An idler gear in a robot's wrist turns on a roller bearing of 25 mm bore, 15 mm wide, which must be carried by a cast-iron wall on one side only. The wall is machined only in a recess 36 mm across and 3 mm deep, whose floor is the face that the pin meets. With this face as zero, a bore of 28 mm, chamfered 0.8 mm, goes 20 mm deep into it, the bearing sits from 38 to 53 mm, and the tooth forces act at about 46 mm with 3.3 kN at the motor's peak. A reducer's flange, 15 mm high, leaves a radius of 29 mm free round the axis, everything runs in oil, the bearing has to come off for service, and 2,500 are fitted a year.

This is a cantilever, and the wall's face is its critical section. There 3.3 kN × 46 mm = 152 N m bends the 28 mm seat with 152,000 / 2,155 = 70 MPa, which 42CrMo4, quenched and tempered, bears many times over at rest. When the load reverses, a smooth bar would bear some 500 MPa, but a press fit that ends at a shoulder takes away about two thirds of that. The 170 MPa left are still over twice the load.

The seat is 19 mm long, so it can't touch the bottom of the bore, and 0.06 mm oversize, so the pin stays tight without a screw. Next comes a collar 34 mm across. It stops on the wall's face, stiffens the pin over 38 mm and gives the bearing its shoulder. It clears the edge of the 36 mm recess by 1 mm all round, and stays well inside the 29 mm radius left by the reducer.

The last 15 mm are ground to 25 mm for the bearing. An M6 thread in the end takes a screw and washer that hold it, so it can be taken off with the pin in place. The pin is turned from bar, and both seats are ground. Left sharp, their inner corners at the collar would gather stress and start cracks, one of them right at the critical section. So each has a radius of 0.5 mm, which the bore's chamfer and the bearing's rounded edge clear.

CAD program (FreeCAD, mm):

```python
"""Idler pin."""

from math import radians, sqrt, tan
import FreeCAD as App
import Part
from FreeCAD import Vector

LEAD_IN = 0.8
RUN_IN = 3
TIGHT = 0.03
PITCH = {3: 0.5, 4: 0.7, 5: 0.8, 6: 1, 8: 1.25, 10: 1.5, 12: 1.75, 16: 2, 20: 2.5, 24: 3, 36: 3}
DRILL_POINT = 140
LAY_BEARING = (25, 52, 15)
IDLER_SEAT = (28, 20)  # bore and depth that hold the idler's pin
SEAT_CORNER = 0.5  # radius where each ground seat meets the collar
Z, ORIGIN = Vector(0, 0, 1), Vector(0, 0, 0)


def contour(points):
    return Part.makePolygon([Vector(r, 0, z) for r, z in points]).Edges


def arc(*points):
    return Part.Arc(*[Vector(r, 0, z) for r, z in points]).toShape()


def spun(edges):
    """A half section (r, z) revolved about an axis."""
    return Part.Face(Part.Wire(edges)).revolve(ORIGIN, Z, 360)


def point_length(d, angle=DRILL_POINT):
    return d / 2 / tan(radians(angle / 2))


# steps (diameter, from z, to z), rising
IDLER_PIN = [(IDLER_SEAT[0] + 2 * TIGHT, 31 - IDLER_SEAT[1], 30), (34, 30, 68), (LAY_BEARING[0] + TIGHT / 2, 68, 83)]

(seat_d, z0, collar_z0), (collar_d, _, collar_z1), (bearing_d, _, z1) = IDLER_PIN
seat_r, collar_r, bearing_r = seat_d / 2, collar_d / 2, bearing_d / 2
mid = SEAT_CORNER * (1 - sqrt(0.5))

# The shaft, with a lead-in on each edge and a radius in each inner corner
seat_end = (seat_r, collar_z0 - SEAT_CORNER)
collar_start = (seat_r + SEAT_CORNER, collar_z0)
collar_end = (bearing_r + SEAT_CORNER, collar_z1)
bearing_start = (bearing_r, collar_z1 + SEAT_CORNER)

edges = contour([(0, z0), (seat_r - LEAD_IN, z0), (seat_r, z0 + LEAD_IN), seat_end])
edges += [arc(seat_end, (seat_r + mid, collar_z0 - mid), collar_start)]
edges += contour([
    collar_start,
    (collar_r - LEAD_IN, collar_z0),
    (collar_r, collar_z0 + LEAD_IN),
    (collar_r, collar_z1 - LEAD_IN),
    (collar_r - LEAD_IN, collar_z1),
    collar_end,
])
edges += [arc(collar_end, (bearing_r + mid, collar_z1 + mid), bearing_start)]
edges += contour([bearing_start, (bearing_r, z1 - LEAD_IN), (bearing_r - LEAD_IN, z1), (0, z1), (0, z0)])
pin = spun(edges)

# Tapped hole for the end screw
m, depth = 6, 13
pilot = depth + 3 * PITCH[m]
core = m - PITCH[m]
end_screw = spun(contour([
    (0, z1 - pilot - point_length(core)),
    (core / 2, z1 - pilot),
    (core / 2, z1 - depth),
    (m / 2, z1 - depth),
    (m / 2, z1 + RUN_IN),
    (0, z1 + RUN_IN),
    (0, z1 - pilot - point_length(core)),
]))

result = pin.cut(end_screw)
Part.show(result)
```
